- A flat shelf in a survey drone's fuselage for the autopilot and the power board, equipped on the bench and then fitted through a hatch.
- Datum: drone axes, x forward, y to the left.
- Rests on two cross webs at x −14 and −164, with screw posts at y ±15.
- Power board: 98 x 56 mm, centred at x = −67; M3 holes at x −93 and −35, y ±22.
- Autopilot: centred at x = −140, M3 holes on a 30.5 mm square.
- Both stand on 4 mm spacers.
- Free length from x −180 (speed controller) to −9 (payload camera). The fuselage is about 90 mm wide inside, and leads pass along both sides.
- Load: 0.1 kg of boards and plugs at 4 g, so 4 N.
- 100 a year; dry, some vibration.

Everything here lies in one plane, so a laser-cut sheet does the job, with all holes placed in one cut. I take 3 mm plywood: light, stiff, and no conductor under the boards.

It spans 150 mm between the webs. With 4 N in the middle, the weakest section is at x = −93, where an opening and two screw holes leave 25 mm of width. The stress there is about 4 MPa, which plywood carries easily.

The outline is 160 x 60 mm with 5 mm corners. It ends 10 mm short of the speed controller, and leaves about 15 mm on each side for the leads. At the front it ends at x −10, 1 mm short of the camera's space: an edge at x −9 would leave no gap to a camera of full length. All twelve screw holes are 3.4 mm.

Since strength is to spare, I cut a 76 x 28 mm opening under the power board, which saves about 4 g, and a 22 mm hole under the autopilot.

The part in CadQuery (millimetres):

```python
"""Deck, in the drone's x and y. Its top is drawn at z = 0; in the drone it lies at DECK_TOP."""

import cadquery as cq

PLY = 3
DECK_X, DECK_WIDTH, DECK_SCREW_X, DECK_SCREW_Y = (-170, -10), 60, (-14, -164), 15
BOARD_X = -67
BOARD_HOLES = [(x, y) for x in (-26, 32) for y in (-22, 22)]
PILOT_X = -140
PILOT_HOLES = 30.5


def about(size, centre=0):
    return centre - size / 2, centre + size / 2


DECK_SCREWS = [(x, side * DECK_SCREW_Y) for x in DECK_SCREW_X for side in (-1, 1)]
BOARD_SCREWS = [(BOARD_X + x, y) for x, y in BOARD_HOLES]
PILOT_SCREWS = [(PILOT_X + x, y) for x in about(PILOT_HOLES) for y in about(PILOT_HOLES)]

base = cq.Workplane("XY", origin=(0, 0, -PLY))

screw_holes = base.pushPoints(BOARD_SCREWS + PILOT_SCREWS + DECK_SCREWS).circle(1.7).extrude(PLY)
board_window = base.center(BOARD_X, 0).rect(76, 28).extrude(PLY).edges("|Z").fillet(5)
pilot_window = base.center(PILOT_X, 0).circle(11).extrude(PLY)

deck = (
    base.center(sum(DECK_X) / 2, 0)
    .rect(DECK_X[1] - DECK_X[0], DECK_WIDTH)
    .extrude(PLY)
    .edges("|Z")
    .fillet(5)
    .cut(screw_holes)
    .cut(board_window)
    .cut(pilot_window)
)

result = deck
```
